- The plate under a survey quadcopter to which users screw their sensors.
- Datum: centre of the plate, x across the aircraft.
- Above: four posts at (±62.7, ±30), each a 7.5 mm end face with an M4 thread. A plastic hull floor lies on the plate round them.
- Below: sensors with four M4 screws on a 60 mm square and two 4 mm dowels at (±30, 0). They must return to the same alignment each time. Their top face is flat and may cover the whole plate.
- Load: 6 kg at 2 g in a hard landing, or 118 N.
- Room: legs and antennas begin 89 mm either side of the centre.
- Rain and frequent sensor changes. 200 a year.

Sensors need threads and a repeatable position, so the plate must be thick enough to tap and ream. I take 4.76 mm 6061-T6, laser-cut, then drilled and tapped in a jig and anodised. The dowel holes are finished last, in the same jig, because anodising would narrow them by about 0.01 mm, nearly all of H7's 0.012 mm. M4 gets nearly seven turns, and the round dowel hole is reamed to 4 H7.

Two round dowel holes would keep some sensors off: even 4 h6 dowels have at most 0.02 mm of play, and the pitches of holes and dowels can differ by more from one plate and sensor to the next. So the hole at (-30, 0) is a slot 4 H7 wide and 5 mm long in x, which leaves its dowel 0.5 mm either way; the other is round. A reamer cannot cut the slot, so it is milled to width, also after anodising.

The shape follows the load: a 73 mm square frame, open in the middle, with four bars 13 mm wide that run out to the posts. Overall it is 138 x 73 mm.

Each sensor screw pulls with 29 N, 32.7 mm inside its post, which makes 0.96 N m. At the threaded hole 9 x 4.76 mm of section is left, so the stress is about 28 MPa.

The post screws are countersunk 9.2 mm wide from below. Their heads stay under the surface, and a sensor lies flat over them.

CAD program (build123d, mm):

```python
"""Payload plate."""

import math
from build123d import *

CORNERS = [(1, -1), (-1, -1), (-1, 1), (1, 1)]  # front left, front right, rear right, rear left
M4_CLEAR = 4.5
CUT = Mode.SUBTRACT
PLATE = 1.52
PLATE_Z = 20
PLATE_FACE = PLATE_Z + PLATE
PAYLOAD_PLATE, PAYLOAD_PITCH, PAYLOAD_BAR, PAYLOAD_DOWEL, COUNTERSINK = 4.76, 60, 13, 4, 9.2
PAYLOAD_HOLES = [(i * PAYLOAD_PITCH / 2, j * PAYLOAD_PITCH / 2) for i, j in CORNERS]
SKID_X, SKID_Z, LEG_LEAN = 228, -413, 21
LEG_LENGTH = (-PLATE_FACE - SKID_Z) / math.cos(math.radians(LEG_LEAN))
LEG_X = SKID_X - LEG_LENGTH * math.sin(math.radians(LEG_LEAN))
LEG_SCREWS = [(i * 15, j * 19) for i, j in CORNERS]
SPAR_X = LEG_X - LEG_SCREWS[0][0]
POSTS = [(i * SPAR_X, j * PAYLOAD_PITCH / 2) for i, j in CORNERS]


def outline(points, plane=Plane.XY):
    """A polygon; a third number rounds that corner."""
    with BuildSketch(mode=Mode.PRIVATE) as sketch:
        area = sum(a[0] * b[1] - a[1] * b[0] for a, b in zip(points, [*points[1:], points[0]]))
        Polygon(*[p[:2] for p in (points if area > 0 else points[::-1])], align=None)
        for p in points:
            if len(p) > 2 and p[2]:
                fillet(sketch.vertices().sort_by_distance((p[0], p[1], 0))[0], p[2])
    return plane * sketch.sketch_local


def mirrored(half):
    """The points of a half outline, followed by their mirror images across its first coordinate's zero."""
    return [*half, *[(-p[0], *p[1:]) for p in half[::-1]]]


def box(u0, u1, v0, v1, r=0):
    return [(u0, v0, r), (u1, v0, r), (u1, v1, r), (u0, v1, r)]


def prism(points, start, end, mode=Mode.ADD, plane=Plane.XY):
    extrude(outline(points, plane.offset(start)), end - start, dir=plane.z_dir, mode=mode)


def rounds(centres, d, start, end, mode=Mode.ADD, plane=Plane.XY, taper=0):
    """Bosses, or with CUT holes; taper narrows them toward the end."""
    with BuildSketch(plane.offset(start), mode=Mode.PRIVATE) as sketch:
        with Locations(*centres):
            Circle(d / 2)
    extrude(sketch.sketch, abs(end - start), dir=plane.z_dir * math.copysign(1, end - start), taper=taper, mode=mode)


PAYLOAD_DOWELS = [(side * PAYLOAD_PITCH / 2, 0) for side in (1, -1)]  # a round hole and a slot, both H7: a sensor comes back to the same alignment
DOWEL_SLOT = 5  # long in x, for dowels whose pitch differs from the plate's

bar, end = PAYLOAD_BAR / 2, SPAR_X + PAYLOAD_BAR / 2
outer, inner = PAYLOAD_PITCH / 2 + bar, PAYLOAD_PITCH / 2 - bar
with BuildPart() as plate:
    prism(mirrored([(end, -outer, 6), (end, -inner, 6), (outer, -inner, 5), (outer, inner, 5), (end, inner, 6), (end, outer, 6)]), 0, PAYLOAD_PLATE)
    prism(box(-inner, inner, -inner, inner, 5), 0, PAYLOAD_PLATE, CUT)
    rounds(POSTS, M4_CLEAR, 0, PAYLOAD_PLATE, CUT)
    rounds(POSTS, COUNTERSINK, 0, (COUNTERSINK - 4) / 2, CUT, taper=45)
    rounds(PAYLOAD_HOLES, 4, 0, PAYLOAD_PLATE, CUT)
    rounds(PAYLOAD_DOWELS[:1], PAYLOAD_DOWEL, 0, PAYLOAD_PLATE, CUT)
    with BuildSketch():
        with Locations(PAYLOAD_DOWELS[1]):
            SlotOverall(DOWEL_SLOT, PAYLOAD_DOWEL)
    extrude(amount=PAYLOAD_PLATE, mode=CUT)

result = plate.part
```
